- Load bed between a toy truck's chassis and its rear body; a child screws it on.
- Datum: floor, midway between axles; y rearward, z up.
- Chassis, 58 mm wide: rests at z 55.2 round (0, 32.5) and at (±16, 13.5) and (±16, 53.5); the last two have 3 mm pegs, 2.6 mm high. A 12.6 mm socket at (0, 32.5) goes down to z 43.7; a screw rises through it, flange at z 40.5. A towing eye, 10 mm across, stands out behind at (0, 77), z 22.5 to 25.5; the deck's rear edge leaves room over it for a hitch from behind.
- Rear body: sits on z 64.5 with a 12.8 mm boss round each screw; its edge stays at z 65.1, y 1.5 to 80. Ribs under it reach down to z 62 and locate it in the bed, at x ±31.8 and y 5. Two screws come down at (±8, 29.5), flanges at z 71.2.
- All three are toy screws: 8 mm thread, 3 mm pitch, 14 mm long.
- Wheels: 51 mm across, y 44, z 25.5, from x ±32.5 outward.
- Cab ends at y −5, but its 12.2 mm screw boss at (0, −6.7) reaches back to y −0.6, from z 43.7 to 58.4.
- Load: the truck lifted by its body, 4.2 N.
- 100,000 needed yearly.

Three screws meet here from opposite sides, only 8.5 mm apart in plan. Their threads are moulded flights, and each needs an opening behind it for the mould's blades. Full turns would cut into each other, so the deck's own thread has 174° of flight in two pieces, and the body's two have 270° each.

The bed is a sunk tray with a 1.4 mm floor. Sixteen round sockets stand in it at 16 mm pitch, and two of them carry the body's threads. A boss under the floor drops into the chassis socket, and two holes over the pegs keep the deck square.

Skirts hang down to z 42 and hide the top of the chassis. They arch over the wheels, 2 mm above the tyre and just over 1 mm clear at the arch's feet.

The deck is ABS with 1.5° of draft, cored out from below. The sunk panel in each skirt can't be drawn upward and takes a slide.

CAD program (CadQuery, mm):

```python
"""Deck."""

import math
import cadquery as cq

WALL = 1.6
DRAFT = 1.0
FINE = 0.6  # draft of ribs, bosses and bores
SHUT = 3.2  # draft of edges along which steel shuts on steel
ROOT = 0.8  # radius of inside corners
SIDES = (1, -1)  # left, right
THREAD_D, THREAD_PITCH, THREAD_DEPTH = 8, 3, 1.1
GROOVE_W, FLANK, GROOVE_AT = 1.2, 30, (40, 0.4)  # width at the root, angle; where it starts, by angle and height over the tip
SCREW_L = 14
GRIP = 3.2
BOSS_D, NUT_D, NUT_DEPTH = 12, 8.5, 14.6  # boss and bore round the thread
FLIGHT_TIP, FLIGHT_PLAY, FLIGHT_LEAD, WINDOW_D = 6.2, 0.25, 18, 8.7  # the play lies on the idle flank; each flight runs out over its lead angle
SOCKET_FLIGHTS = [(0, 270)]
DECK_FLIGHTS = [(116, 244), (337, 383)]
DRAG_AT, DRAG_LAND, DRAG_RAMP, DRAG_BITE = 32, 28, 11, 0.01  # angles from the flight's end, of its top and of each ramp; how far it presses in
DECK_WELL_Y = 32.5
WELL_Z = 40.5
PLUG_Z = WELL_Z + GRIP  # where the bosses of cab and deck sit down
DECK_PEGS, PEG_D = [(s * 16, 53.5) for s in SIDES], 3
DECK_LOW, DECK_LEDGE, DECK_TOP, DECK_FLOOR = 42, 60.5, 65, 55.2
DECK_DRAFT, DECK_STEP, DECK_WALL, TRAY_WALL = 1.5, 1, 2.3, 1.4  # the skirt stands out from the body by the step
DECK_PLAN = [(37.4, -0.8, 4), (37.4, 80.8, 5)]
DECK_TRAY = [(32, 4.8, 1), (32, 70, 1)]
LEDGE_LINE = [(-10, 54), (7, 54, 2), (14, DECK_LEDGE, 2), (90, DECK_LEDGE)]
DECK_RIM, LIP_W, LIP_H = [(-10, DECK_LOW), (23, DECK_LOW, 3), (31, 53, 4), (57, 53, 4), (65, DECK_LOW, 3), (90, DECK_LOW)], 1.2, 0.7
SKIRT_PANEL = [(4, 44.4, 0.8), (21, 44.4, 1.5), (29, 55.4, 4), (59, 55.4, 4), (67, 44.4, 1.5), (75, 44.4, 0.8), (75, 59, 0.8), (14.6, 59, 2), (7.6, 52.5, 2), (4, 52.5, 0.8)]
PANEL_DEPTH, PANEL_RIBS, PANEL_RIB_Z, PANEL_RIB_W, PANEL_SLANT = 0.9, (9.5, 14, 18.5), (49, 54), 2.6, 3.6
DECK_GATE = [(33.5, DECK_LOW - 1), (32.5, 50, 4), (27, DECK_FLOOR - 0.4, 3)]
DECK_NOTCH = [(7.5, DECK_LOW - 1), (6.5, DECK_FLOOR + 2)]
SOCKET_PITCH, SOCKET_D, SOCKET_Y, SOCKET_Z = 16, 11.6, 13.5, 64.5
SOCKETS = [((i - 1.5) * SOCKET_PITCH, SOCKET_Y + j * SOCKET_PITCH) for i in range(4) for j in range(4)]
BODY_SCREWS = [(s * SOCKET_PITCH / 2, SOCKET_Y + SOCKET_PITCH) for s in SIDES]
BODY_SEAT = 71.2


def mirrored(half):
    """The corners of an outline that is symmetric about u = 0, from those of one half."""
    return [*half, *((-c[0], *c[1:]) for c in reversed(half) if c[0])]


def outline(plane, corners, inset=0.0):
    """A closed line through corners (u, v) or (u, v, radius) on a workplane, moved inward by inset."""
    area = sum(a[0] * b[1] - b[0] * a[1] for a, b in zip(corners, [*corners[1:], corners[0]]))
    corners = list(corners if area > 0 else reversed(corners))
    spots, runs = [cq.Vector(c[0], c[1], 0) for c in corners], []
    for k, corner in enumerate(corners):
        come, go = (spots[k] - spots[k - 1]).normalized(), (spots[(k + 1) % len(spots)] - spots[k]).normalized()
        turn = math.atan2(come.cross(go).z, come.dot(go))
        inward = cq.Vector(-(come + go).y, (come + go).x, 0).normalized()
        at, hand = spots[k] + inward * (inset / math.cos(turn / 2)), math.copysign(1, turn)
        radius = max(corner[2] - hand * inset, 0.5) if len(corner) > 2 and corner[2] else 0
        reach = radius * abs(math.tan(turn / 2))
        runs.append([at - come * reach, at + inward * (hand * radius * (1 / math.cos(turn / 2) - 1)), at + go * reach] if radius else [at])
    path = plane.moveTo(runs[0][-1].x, runs[0][-1].y)
    for run in [*runs[1:], runs[0]]:
        path = path.lineTo(run[0].x, run[0].y)
        if len(run) > 1:
            path = path.threePointArc(run[1], run[2])
    return path.close()


def rect(u0, u1, v0, v1, r=0):
    return [(u0, v0, r), (u1, v0, r), (u1, v1, r), (u0, v1, r)]


def polar(radius, angle):
    return radius * math.cos(math.radians(angle)), radius * math.sin(math.radians(angle))


def slope(length, draft):
    return length * math.tan(math.radians(draft))


def fan(z, start, end, inner, outer, lead=0):
    """A piece of a ring between two angles and two diameters; its inner edge ends sooner by the lead."""
    last = end - lead
    return (
        cq.Workplane("XY", origin=(0, 0, z))
        .moveTo(*polar(outer / 2, start))
        .threePointArc(polar(outer / 2, (start + end) / 2), polar(outer / 2, end))
        .lineTo(*polar(inner / 2, last))
        .threePointArc(polar(inner / 2, (start + last) / 2), polar(inner / 2, start))
        .close()
    )


def prism(axis, start, end, corners, draft=0.0, inset=0.0):
    """An outline drawn along an axis ("x": u, v are y, z; "y": x, z; "z": x, y), narrowing by the draft on its way."""
    plane = cq.Workplane({"x": "YZ", "y": "XZ", "z": "XY"}[axis], origin=tuple(start if a == axis else 0 for a in "xyz"))
    return outline(plane, corners, inset).extrude(start - end if axis == "y" else end - start, taper=draft)


def pins(start, end, d, places, draft=FINE):
    """Round features along z, of diameter d where they start."""
    return cq.Workplane("XY", origin=(0, 0, start)).pushPoints(places).circle(d / 2).extrude(end - start, taper=draft)


def boss(start, end, d, places, draft=FINE):
    """Round bosses of diameter d at their tips."""
    return pins(start, end, d + 2 * slope(abs(end - start), draft), places, draft)


def bore(start, end, d, places, lead=0.4, draft=FINE):
    """Holes of mean diameter d, with a lead-in at their mouths."""
    mouth, top = start + math.copysign(lead, end - start), d + slope(abs(end - start), draft)
    return pins(start, end, top, places, draft).union(pins(start, mouth, top + 2 * lead - 0.1, places, 45))


def under(line):
    return [*line, (line[-1][0], -20), (line[0][0], -20)]


def half_groove(r):
    """Half the width of the screw's groove at a radius."""
    return GROOVE_W / 2 + slope(r - THREAD_D / 2 + THREAD_DEPTH, FLANK)


def helical(inner, outer, arc, play=0.0):
    """The section of the screw's groove between two radii, swept along the thread."""
    helix = cq.Wire.makeHelix(THREAD_PITCH, THREAD_PITCH * arc / 360, THREAD_D / 2)
    return (
        cq.Workplane("XZ")
        .polyline([(inner, -half_groove(inner)), (outer, -half_groove(outer)), (outer, half_groove(outer) - play), (inner, half_groove(inner) - play)])
        .close()
        .sweep(cq.Workplane(obj=helix), isFrenet=True, transition="transformed")
    )


def groove_z(angle):
    return GROOVE_AT[1] - SCREW_L + THREAD_PITCH * (1 + (angle - GROOVE_AT[0]) / 360)


def flight(start, end):
    """A length of inside thread."""
    return (
        helical(FLIGHT_TIP / 2 - 0.1, WINDOW_D / 2 + 0.3, end - start + 10, FLIGHT_PLAY)
        .rotate((0, 0, 0), (0, 0, 1), start - 5)
        .translate((0, 0, groove_z(start - 5)))
        .intersect(fan(0, start, end, FLIGHT_TIP, WINDOW_D + 0.3, FLIGHT_LEAD).extrude(-SCREW_L))
    )


def drag(angle):
    """The friction pad on a flight's idle flank, ramped both ways."""
    inner, outer, sunk = FLIGHT_TIP / 2 + 0.08, NUT_D / 2 + 0.15, -FLIGHT_PLAY - 0.05

    def section(a, rise):
        plane = cq.Plane((0, 0, groove_z(a)), (*polar(1, a), 0), (*polar(1, a - 90), 0))
        corners = [(inner, 0), (outer, 0), (outer, half_groove(outer) + rise), (inner, half_groove(inner) + rise)]
        return cq.Workplane(plane).polyline(corners).close().val()

    first, last = angle - DRAG_LAND / 2, angle + DRAG_LAND / 2
    land = [section(first + DRAG_LAND * k / 4, DRAG_BITE) for k in range(5)]
    return cq.Solid.makeLoft([section(first - DRAG_RAMP, sunk), *land, section(last + DRAG_RAMP, sunk)], True)


def nut_bore(mouth, end):
    return pins(-mouth, -end, NUT_D, [(0, 0)]).union(pins(-mouth, -mouth - 0.4, NUT_D + 0.7, [(0, 0)], 45))


def windows(flights, floor, out):
    """The other half of the mould reaches the backs of the flights through these, and meets the first in steps along their crests.
    Down to the bore's floor a blade shuts on the bore's pin, and there it leans."""
    blades = []
    for start, end in flights:
        count = math.ceil((end - start + 20) / 120)
        steps = [[start - 10 + (k + f) * (end - start + 20) / count for f in (0, 0.5, 1)] for k in range(count)]
        levels = [groove_z(angles[1]) - FLIGHT_PLAY / 2 for angles in steps]
        lean, fine, wall = slope(floor + levels[-1], SHUT) + 0.01, slope(out - floor, FINE), slope(floor + levels[-1], FINE)

        def plan(z, grow, outward):
            more = math.degrees(2 * grow / FLIGHT_TIP)
            return fan(z, start - more, end + more, FLIGHT_TIP - 2 * grow, WINDOW_D + 2 * outward).val()

        blade = cq.Workplane(obj=cq.Solid.makeLoft(
            [plan(levels[-1], 0.01, 0), plan(-floor, lean, wall), plan(-out, lean + fine, wall + fine)], True))
        for z, angles in zip(levels[:-1], steps):
            blade = blade.cut(prism("z", z, 0, [(0, 0), *(polar(BOSS_D, a) for a in angles)]))
        blades.append(blade)
    return blades


# a screw that is driven from below
DECK_SEAT = cq.Location((0, DECK_WELL_Y, WELL_Z), (1, 0, 0), 180) * cq.Location((0, 0, 0), (0, 0, 1), 90)
BODY_SEATS = [cq.Location((*at, BODY_SEAT), (0, 0, 1), 135 + 70 * s) for s, at in zip(SIDES, BODY_SCREWS)]  # each flight ends on either side of the deck's boss


def deck_form(inset, top):
    return prism("z", DECK_LOW, top, mirrored(DECK_PLAN), DECK_DRAFT, inset)


def tray_form(grow):
    return prism("z", DECK_TOP, DECK_FLOOR + TRAY_WALL - grow, mirrored(DECK_TRAY), DRAFT, -grow)


floor, (low, high), notch_z = DECK_FLOOR + TRAY_WALL, PANEL_RIB_Z, DECK_LEDGE - 2.5

deck = (
    deck_form(DECK_STEP, DECK_TOP).faces(">Z").edges().fillet(1)
    .union(deck_form(0, DECK_TOP).intersect(prism("x", -50, 50, under(LEDGE_LINE))))
    .union(deck_form(-LIP_H, DECK_TOP).intersect(prism("x", -50, 50, under(DECK_RIM), inset=-LIP_W)))
)

panel = prism("x", 30, 40, SKIRT_PANEL)
for y in PANEL_RIBS:
    rib = [(y, low, 0.4), (y + PANEL_RIB_W, low, 0.4), (y + PANEL_RIB_W + PANEL_SLANT, high, 0.4), (y + PANEL_SLANT, high, 0.4)]
    panel = panel.cut(prism("x", 30, 40, rib))
panel = panel.cut(deck_form(PANEL_DEPTH, DECK_TOP))
deck = deck.cut(panel.mirror("YZ", union=True))

# Tray and rear notch; the underside is cored out round them
core = (
    deck_form(DECK_WALL, DECK_LEDGE).faces(">Z").edges().fillet(0.6)
    .cut(tray_form(TRAY_WALL))
    .cut(prism("z", DECK_TOP, notch_z - WALL, rect(-9, 9, 69, 90), 2))
)
rear = prism("z", DECK_LEDGE - 1, DECK_TOP - WALL, rect(9.4, 33, 71.7, 77.6, 2.4), DRAFT).faces(">Z").edges().fillet(ROOT)
deck = (
    deck.cut(tray_form(0).faces("<Z").edges().fillet(0.5))
    .cut(prism("z", DECK_TOP, notch_z, rect(-7.5, 7.5, 72, 90, 1), 2).faces("<Z").edges().fillet(0.5))
    .cut(core)
    .cut(rear.mirror("YZ", union=True))
)

# Wheel arches, the gate for the chassis with its notch, and a notch over the towing eye
deck = (
    deck.cut(prism("x", -60, 60, under(DECK_RIM)))
    .cut(prism("y", -20, 6, mirrored(DECK_GATE)))
    .cut(prism("y", -20, 2.5, mirrored(DECK_NOTCH)))
    .cut(prism("y", 75, 100, mirrored([(8, DECK_LOW - 1), (7, 50, 3)])))
)

deck = (
    deck.union(boss(floor - 0.3, SOCKET_Z, SOCKET_D, SOCKETS, DRAFT))
    .cut(pins(SOCKET_Z, floor, NUT_D, [at for at in SOCKETS if at not in BODY_SCREWS]))
    .union(boss(DECK_FLOOR, PLUG_Z, BOSS_D - 0.1, [(0, DECK_WELL_Y)]))
    .cut(bore(DECK_FLOOR, floor + 0.1, PEG_D + 0.15, DECK_PEGS, lead=0.3))
)

# Inside threads, each as seat, flights (the deepest first) and the depth of its mouth
threads = [(DECK_SEAT, DECK_FLIGHTS, GRIP), *((seat, SOCKET_FLIGHTS, BODY_SEAT - SOCKET_Z) for seat in BODY_SEATS)]
hollows = [
    hollow.val().moved(seat)
    for seat, flights, mouth in threads
    for hollow in (nut_bore(mouth, NUT_DEPTH), *windows(flights, NUT_DEPTH, NUT_DEPTH + 2))
]
deck = deck.cut(cq.Workplane().newObject(hollows))
for seat, flights, _ in threads:
    for run in flights:
        deck = deck.union(cq.Workplane(obj=flight(*run).val().moved(seat)))
    deck = deck.union(cq.Workplane(obj=drag(flights[0][0] + DRAG_AT).moved(seat)))

result = deck
```
